A glass encoder disc has to run true on the rear end of a servo motor's shaft. Heights are from the face on which this part seats.
- Shaft: ground stub 5.99 mm in diameter, reaching up to 6.1 mm above the seat, with an M3 thread in its end; a shim on a 10 mm shoulder forms the seat
- Disc: glass, 25 mm outside, 10 mm bore, 1 mm thick; its reading face at 7.0 mm
- The disc's track must be centred on the part's bore to 0.003 mm before it is fixed
- Lamp and detector need the disc free outside radius 7.9 mm
- Circuit board, underside at 9.0 mm, with a 7 mm hole over the shaft
- 5000 rpm, up to 110 °C, 20,000 a year

Runout decides this part, so it is turned from 6061-T6 with the bore, disc seat and shoulder cut in one chucking.

The 6.0 mm bore is 6.4 mm deep. The stub therefore never touches bottom, and the hub always seats on the shim. A web 1.8 mm thick with a 3.4 mm hole lets one central M3 screw clamp it.

The disc goes on from below, against a flange 14.5 mm across and 1.2 mm thick, which puts its upper face at 7.0 mm. The flange ends at radius 7.25 mm, clear of the light, and its top at 8.2 mm is 0.8 mm under the board.

The body is 9.6 mm in the disc's 10 mm bore. That 0.2 mm ring lets the track be moved true under a microscope, and a soft adhesive in it takes up the difference: aluminium outgrows glass by about 0.01 mm on diameter over 80 K.

The model, in OpenSCAD:

```openscad
// Disc hub.

$fn = 96;

break_edge = 0.3;
stub_d = 6;
hub_d = 9.6;
hub_l = 8.2;
hub_flange_d = 14.5;
hub_flange_t = 1.2;
hub_bore_l = 6.4;
screw_clearance = 3.4;  // M3

// Half sections, given as radius and z, ready to revolve.
hub_outside = [
    [hub_d / 2 - break_edge, 0],
    [hub_d / 2, break_edge],
    [hub_d / 2, hub_l - hub_flange_t],
    [hub_flange_d / 2, hub_l - hub_flange_t],
    [hub_flange_d / 2, hub_l],
];
hub_inside = [
    [screw_clearance / 2, hub_l],
    [screw_clearance / 2, hub_bore_l],
    [stub_d / 2, hub_bore_l],
    [stub_d / 2, break_edge],
    [stub_d / 2 + break_edge, 0],
];

module hub() {
    rotate_extrude()
        polygon(concat(hub_outside, hub_inside));
}

hub();
```
